The forward camera of a small quadcopter tilts by hand from level to straight down. This part is the front half of its case. The datum is the middle of the tilt axis: x along it, -y the line of sight.

- Camera module: 7 mm barrel, 3 long, on an 8 x 8 x 3 base, put in from behind and cemented. Its picture must stay level.
- The case turns in 3.2 mm slots in a wall at x 8.95 to 10.15 on each side.
- A rubber ring, 3 mm bore and 1 mm thick, sits inside each wall and must be squeezed for friction.
- The case moves in an arch 16.4 wide, with its crown 5.7 above the axis as the level stop. A stop 5.7 behind the axis meets the case when it looks down.
- The rear half closes at y 0 and has 5.3 mm notches on the axis.
- One per craft, 100,000 a year.

Both stops lie 5.7 mm from the axis, which makes the case 11.4 mm high. The 16.4 mm arch makes it 16 mm wide, with 0.2 mm a side. It is an ABS moulding with walls of about 1.15 mm, drawn along the line of sight and parted through the trunnions.

The trunnions are moulded on, 3 mm across, and end at x 10.75, so they pass right through the bearing walls. Behind each is a 5.2 mm collar with its face at x 8.1. That leaves 0.85 mm for the 1 mm ring, and the squeeze gives the friction. The same collars fit the notches of the rear half and line it up for cementing.

Inside, two ribs take the module's base beside the barrel. Two more, 8.1 mm apart, keep the base from turning. The barrel sits in a 7.1 mm hole, countersunk to 8.3 mm. A sunk oval, 0.25 mm deep, frames the lens.

The model, in build123d:

```python
"""Camera housing."""

import math
from build123d import *

WALL = 1.0
DRAFT = 1.0
RIB_DRAFT = 0.6
LEAD_IN = 0.3
CAMERA_W, CAMERA_H, CAMERA_R, CAMERA_FACE, CAMERA_WALL, LENS_RING = 16, 11.4, 4.8, 7, 1.15, 8.3
TRUNNION_D, COLLAR_D, COLLAR_X, BEARING_X, BEARING_T = 3, 5.2, 8.1, 8.95, 1.2
TRUNNION_END = BEARING_X + BEARING_T + 0.6
MODULE_W = 8
BARREL_D = 7
BARREL_L = 3


def both(*solids):
    """Solids and their mirror images left to right."""
    return [*solids, *(s.mirror(Plane.YZ) for s in solids)]


def outline(points, radius=0):
    """A polygon, its corners rounded."""
    with BuildSketch() as sketch:
        Polygon(*points, align=None)
        if radius:
            fillet(sketch.vertices(), radius)
    return sketch.sketch


def drafted(sketch, z0, z1, angle=DRAFT):
    """The sketch raised from z0 to z1, up or down, its walls leaning in by the draft angle."""
    way = Vector(0, 0, math.copysign(1, z1 - z0))
    solid = Solid.extrude(sketch.face().moved(Pos(0, 0, z0)), way * abs(z1 - z0))
    walls = [f for f in solid.faces() if abs(f.normal_at().Z) < 0.5]
    return solid.draft(walls, Plane((0, 0, z0), z_dir=way), angle) if angle else solid


def rib(x0, x1, y0, y1, root, tip, angle=RIB_DRAFT):
    """A rib or block along z, true to size at its tip and wider at its root."""
    return drafted(outline([(x0, y0), (x1, y0), (x1, y1), (x0, y1)]), tip, root, -angle)


def along_y(solid):
    """A feature drawn along z in (x, height), laid along y: its z becomes -y."""
    return solid.moved(Plane.XZ.location)


def camera_plan(wall):
    with BuildSketch() as plan:
        RectangleRounded(CAMERA_W - 2 * wall, CAMERA_H - 2 * wall, CAMERA_R - wall)
    return plan.sketch


def module_fences(y, root, tip):
    """Two ribs with lead-ins that flank a camera module's square base, and keep its picture level."""
    fence = rib(MODULE_W / 2 + 0.05, MODULE_W / 2 + 0.05 + WALL, y - 3, y + 3, root, tip)
    return both(fence.chamfer(LEAD_IN, None, fence.edges().group_by(Axis.Z)[-1 if tip > root else 0].sort_by(Axis.X)[:1]))


with BuildPart() as housing:
    add(along_y(drafted(camera_plan(0), 0, CAMERA_FACE)))
    fillet(housing.edges().group_by(Axis.Y)[0], 0.6)
    add(along_y(drafted(camera_plan(CAMERA_WALL), -0.1, CAMERA_FACE - 1.6)), mode=Mode.SUBTRACT)
    with BuildSketch(Plane.XY):  # trunnions with their collars
        wall, end = CAMERA_W / 2 - WALL + 0.05, TRUNNION_END
        Polygon((wall, 0), (end, 0), (end, TRUNNION_D / 2 - 0.3), (end - 0.3, TRUNNION_D / 2), (COLLAR_X, TRUNNION_D / 2), (COLLAR_X, COLLAR_D / 2), (wall, COLLAR_D / 2), align=None)
        mirror(about=Plane.YZ)
    revolve(axis=Axis.X)
    seat = CAMERA_FACE - 0.3 - BARREL_L
    add(both(along_y(rib(BARREL_D / 2 + 0.15, BARREL_D / 2 + 1.2, -2, 2, CAMERA_FACE - 1, seat))))  # the module lies on these
    add([along_y(fence) for fence in module_fences(0, CAMERA_FACE - 1, seat - 1.8)])
    with BuildSketch(Plane.XZ.offset(CAMERA_FACE - 0.25)):  # sunk oval round the lens
        Ellipse(6, 4.5)
    extrude(amount=1, mode=Mode.SUBTRACT)
    with Locations(Plane.XZ.offset(CAMERA_FACE - 0.25)):
        CounterSinkHole(BARREL_D / 2 + 0.05, LENS_RING / 2, 2, 120)

result = housing.part
```
